Once a collimator has been focused, its lens cell must be locked without turning it. This part does that, and comes off whenever the workshop refocuses.

- It shares the cell's thread in the aluminium tube, 33 × 0.75, of which 5 mm lies free in front of the cell.
- The cell's front face is a flat ring from 27 to 33 mm diameter.
- Ahead of the thread the tube opens to 34 mm; the part is reached down that 15 mm deep hood with a 29.8 mm tubular spanner.
- The 17 mm beam passes through the middle and may not be clipped.
- Rain reaches it; the thread must not seize.
- 300 per year.

Two threaded parts jammed face to face take up each other's thread play, so a plain ring locks the cell as a lock nut does. I make it 4 mm long, which gives 4/0.75 = 5.3 turns of thread and stays inside the 5 mm available.

Its 28 mm bore leaves the beam well clear and a face 2.5 mm wide to press on the cell. The spanner's 29.8 mm falls between bore and thread, so one slot across the front, 2.5 mm wide and 1.5 mm deep, gives it two notches.

Ring and tube are both aluminium, and bare aluminium threads gall. The ring is therefore hard anodised after turning, in black, which also cuts glare in front of the lens.

CAD program (FreeCAD, mm):

```python
"""Objective retainer."""

import FreeCAD as App
import Part
from FreeCAD import Vector

HEAD_D = 38
CELL_THREAD = 33
NOTCH_W = 2.5
NOTCH_DEPTH = 1.5
OBJECTIVE_RETAINER = (CELL_THREAD, 28, 4)  # takes the 29.8 tubular spanner


def threaded_ring(thread, bore, length):
    """Its notched face lies on z = 0."""
    ring = Part.makeCylinder(thread / 2, length).cut(Part.makeCylinder(bore / 2, length))
    slot = Part.makeBox(HEAD_D, NOTCH_W, 2 * NOTCH_DEPTH,
                        Vector(-HEAD_D / 2, -NOTCH_W / 2, -NOTCH_DEPTH))
    return ring.cut(slot)


result = threaded_ring(*OBJECTIVE_RETAINER)
Part.show(result)
```
